At the end of a robot's upper arm, a servo must be joined to a square aluminium tube, 30 mm outside and 25 mm inside. The tube ends at x = 0, with two 3.4 mm holes in its top wall at x = −7 and −17; the servo's rear face, 44 × 33.5 mm, stands square to the tube on the same centre line, no more than 6 mm beyond its end, and has four M2.5 threads, 5 deep, 37 mm apart across and 20 mm apart in height. The servo turns the forearm about the cross axis with up to 10.6 N m, play here would show at the arm's tip, and every gram loads the shoulder; 100 a year.

Play is the enemy, so the joint to the tube is bonded and screwed. A 24.6 mm square spigot, 24 long, slides into the tube. It sits 0.2 above centre, so that the screws pull it against the top wall and the adhesive fills the gap elsewhere. Two M3 threads match the tube's holes.

A flange, 4 thick and as large as the servo's face, takes the four M2.5 screws. They stand 18.5 mm out, so their heads clear the tube's sides and a key reaches them.

At peak torque each screw carries 10.6 / (2 × 0.020) = 265 N. Over the 6 mm from the spigot that bends the flange at roughly 40 MPa, low for 6061-T6.

The spigot has stress to spare, so a 14 mm bore runs through it to save weight. Milling the spigot and the flange's tube side in one clamping keeps them square; the servo's side is then milled parallel to that face, and the M3 threads are cut from the top.

CAD program (CadQuery, mm):

```python
"""Elbow mount."""

import cadquery as cq

CLEAR = {2: 2.2, 2.5: 2.7, 3: 3.4, 4: 4.5, 5: 5.5, 6: 6.6, 8: 9, 12: 13}  # clearance holes
SERVO_W = 33.5
SERVO_T = 44
SERVO_END = (20, 37)
UPPER_MID = 15.5
SPINE = 30
SPINE_WALL = 2.5
SPIGOT = SPINE - 2 * SPINE_WALL - 0.4
SPIGOT_L = 24
SPIGOT_SCREWS = (7, 17)
FLANGE_T, MOUNT_BORE = 4, (14, -3)

SPINE_HIGH = UPPER_MID + SPINE / 2
SPIGOT_HIGH = SPINE_HIGH - SPINE_WALL

flange = (
    cq.Workplane("YZ")
    .rect(SERVO_T, SERVO_W)
    .extrude(FLANGE_T)
    .edges("|X")
    .fillet(2)
    .cut(
        cq.Workplane("YZ")
        .rarray(SERVO_END[1], SERVO_END[0], 2, 2)
        .circle(CLEAR[2.5] / 2)
        .extrude(FLANGE_T)
    )
)

spigot = (
    cq.Workplane("YZ", origin=(0, 0, SPIGOT_HIGH - UPPER_MID - SPIGOT / 2))
    .rect(SPIGOT, SPIGOT)
    .extrude(-SPIGOT_L)
    .edges("|X")
    .fillet(2)
    .faces("<X")
    .edges()
    .chamfer(0.8)
)

# lightening bore
bore = (
    cq.Workplane("YZ", origin=(-SPIGOT_L, 0, MOUNT_BORE[1]))
    .circle(MOUNT_BORE[0] / 2)
    .extrude(SPIGOT_L + FLANGE_T)
)

screws = (
    cq.Workplane("XY", origin=(0, 0, SPIGOT_HIGH - UPPER_MID))
    .pushPoints([(-x, 0) for x in SPIGOT_SCREWS])
    .circle(3 / 2)
    .extrude(-SPIGOT / 2)
)

result = flange.union(spigot).cut(bore).cut(screws)
```
